- Covers the top of a walking robot's foot and hides its force sensor. It carries no body weight, but gets knocks at the toe.
- Datum: the ankle's centre; y runs to the rear.
- Under it: a metal foot plate with its top at z -58, from y -175 to 62 and at most 84 mm wide. A rubber sole below has its top at z -66 and reaches from y -181 to 68, 96 mm wide.
- The plate has holes for 2.9 mm tapping screws from below, at x ±24, y -112 and x ±30, y -56.
- On the plate stands a sensor, 70 mm across and 16 mm high, centred on the datum.
- After the shoe is on, an ankle block is lowered onto the sensor from above. It reaches from y -34 to 51, and is 54 mm wide as far as y 34 and 24 mm wide behind that. The sensor's lead, 2.4 mm thick, comes down just in front of it.
- Indoor use; 100 a year; visible, so it needs a painted finish.

This is a light shell of free form with screw posts inside. At 100 a year I print it in PA12 powder, then fill and paint it; a mould would cost more than the parts.

The skin is 2 mm thick and follows the sole's outline, about 250 mm long and 96 wide. It rises to about 48 mm just ahead of the ankle and falls toward the toe. Its lower edge stays 0.5 mm above the sole, so it doesn't rub on the rubber while the foot stands flat. When the foot lands on an edge, the sole's outer 6 mm, which has no plate above it, can bend up and touch the shoe. The shoe then carries some of the robot's weight, which it must not. So its lower edge must go up from 0.5 to 4 mm above the sole: at a tilt of 20° the rim rises 6 × tan 20° = 2.2 mm, and the rest is for the squeeze of the rubber under the plate. The shoe still overlaps the plate's side by 4 mm and hides the sensor. The program below still has the 0.5 mm.

The top opening is 58 × 96 mm with 15 mm corners. The ankle block passes through it with 2 mm at each side, 8 in front and 3 behind. The sensor is wider than the opening, so the shoe goes over it from above, with its open underside first.

Four 8 mm posts stand on the plate, with 2.3 mm holes in which the tapping screws cut their own thread. The heads end up hidden by the sole.

CAD program (build123d, mm):

```python
"""Shoe."""

import math
from functools import cache
from build123d import *

Z = Vector(0, 0, 1)
ON_BASE = (Align.CENTER, Align.CENTER, Align.MIN)
WALL = 2  # covers
ANKLE_Z = 70
HEEL = 68
TOE = -182
SOLE = 4
FOOT_PLATE = 8
SHOE_BOLTS = [(24, -112), (30, -56)]
SHOE_SKIN = ((-HEEL - 1, 8, -9, 9, 2.4), (-HEEL + 5, 24, -30, 30, 2.8), (-44, 36, -44, 44, 3.2), (0, 39, -48, 48, 3.2), (45, 41, -48, 48, 2.8), (85, 45, -39, 39, 2.6),
             (125, 48, -29, 29, 2.6), (158, 42, -23, 23, 2.6), (-TOE - 6, 27, -18, 18, 2.6), (-TOE + 1, 8, -9, 9, 2.4))  # along the foot


def polar(radius, degrees):
    return radius * math.cos(math.radians(degrees)), radius * math.sin(math.radians(degrees))


def both(points):
    """The points and their mirror images across x = 0."""
    return [(side * p[0], *p[1:]) for p in points for side in (1, -1)]


def facing(point, way, across=None):
    """A place at the point, with its z along the way."""
    return Plane(origin=point, x_dir=across, z_dir=way).location


def outline(plane, corners):
    """A polygon; a third number rounds that corner."""
    with BuildSketch(plane) as sketch:
        with BuildLine():
            Polyline(*[c[:2] for c in corners], close=True)
        make_face()
        for u, v, radius in (c for c in corners if len(c) > 2):
            fillet(sketch.vertices().sort_by_distance((u, v, 0))[0], radius)
    face = sketch.sketch.face()
    return face if face.normal_at().dot(plane.z_dir) > 0 else -face


def window(plane, u0, u1, v0, v1, radius):
    return outline(plane, [(u0, v0, radius), (u1, v0, radius), (u1, v1, radius), (u0, v1, radius)])


def posts(points, way, d, height, mode=Mode.ADD):
    with Locations(*[facing(p, way) for p in points]):
        Cylinder(d / 2, height, align=ON_BASE, mode=mode)


def holes(points, way, d, depth):
    posts(points, way, d, depth, Mode.SUBTRACT)


def block(x0, x1, y0, y1, z0, z1, mode=Mode.ADD):
    with Locations(((x0 + x1) / 2, (y0 + y1) / 2, (z0 + z1) / 2)):
        Box(abs(x1 - x0), abs(y1 - y0), abs(z1 - z0), mode=mode)


def evened(rows, count):
    """Rows at even steps, on curves that pass through the given ones and never overshoot them."""
    flat = [(*r[:4], *(r[4] if isinstance(r[4], tuple) else (r[4], r[4])), r[5] if len(r) > 5 else 0) for r in rows]
    steps = [math.hypot(b[0] - a[0], max(abs(v - u) for u, v in zip(a[1:4], b[1:4]))) for a, b in zip(flat, flat[1:])]
    rates = [[(v - u) / h for u, v in zip(a, b)] for a, b, h in zip(flat, flat[1:], steps)]
    slopes = [rates[0], *([2 * p * q / (p + q) if p * q > 0 else 0 for p, q in zip(a, b)] for a, b in zip(rates, rates[1:])), rates[-1]]
    out = []
    for i in range(count):
        s, k = i * sum(steps) / (count - 1), 0
        while k < len(steps) - 1 and s > steps[k]:
            s, k = s - steps[k], k + 1
        t, h = s / steps[k], steps[k]
        out.append([(1 + 2 * t) * (1 - t) ** 2 * a + t * (1 - t) ** 2 * h * p + t * t * (3 - 2 * t) * b + t * t * (t - 1) * h * q
                    for a, b, p, q in zip(flat[k], flat[k + 1], slopes[k], slopes[k + 1])])
    return out


def girth(z, half, front, back, n_front, n_back, mid):
    points, count = [], 28
    for k in range(count):
        u, v = polar(1, 90 + 360 * k / count)
        n = n_back if v > 0 else n_front
        r = (abs(u) ** n + abs(v) ** n) ** (-1 / n)
        points.append(Vector(half * r * u, mid + (back - mid if v > 0 else mid - front) * r * v, z))
    return Wire([Edge.make_spline(points, periodic=True, parameters=list(range(count + 1)))])


@cache
def skin(rows, wall=0):
    """The smooth solid through the rows, or with a wall the room inside it. Wide ends stay open."""
    rows = evened(sorted(rows), 2 * len(rows))
    sections = []
    for k, (z, half, front, back, *rest) in enumerate(rows):
        a, b = rows[max(k - 1, 0)], rows[min(k + 1, len(rows) - 1)]
        flares = [math.atan2(way * (b[i] - a[i]), b[0] - a[0]) for i, way in ((1, 1), (2, -1), (3, 1))]
        lift = wall * math.sin(sum(flares) / 3)
        if wall and k in (0, len(rows) - 1) and half > 20:
            lift = 0.5 if k else -0.5
        side, ahead, behind = (min(max((wall - lift * math.sin(f)) / math.cos(f), 0), 2 * wall) for f in flares)
        sections.append(girth(z + lift, half - side, front + ahead, back - behind, *rest))
    return Solid.make_loft(sections)


def keep(x0=-500, x1=500, y0=-500, y1=500, z0=-900, z1=900):
    block(x0, x1, y0, y1, z0, z1, Mode.INTERSECT)


FOOT_TOP = SOLE + FOOT_PLATE - ANKLE_Z

lying, bolts = Pos(0, 0, SOLE - ANKLE_Z) * Rot(90, 0, 0) * Rot(0, 0, 180), both([(x, y, FOOT_TOP) for x, y in SHOE_BOLTS])
with BuildPart() as room:
    add(lying * skin(SHOE_SKIN, WALL))
    holes(bolts, Z, 8, 60)
with BuildPart() as shoe:
    add(lying * skin(SHOE_SKIN))
    add(room.part, mode=Mode.SUBTRACT)
    keep(z0=SOLE - ANKLE_Z + 0.5)
    extrude(window(Plane.XY.offset(FOOT_TOP + 10), -29, 29, -42, 54, 15), 60, mode=Mode.SUBTRACT)
    holes(bolts, Z, 2.3, 8)

result = shoe.part
```
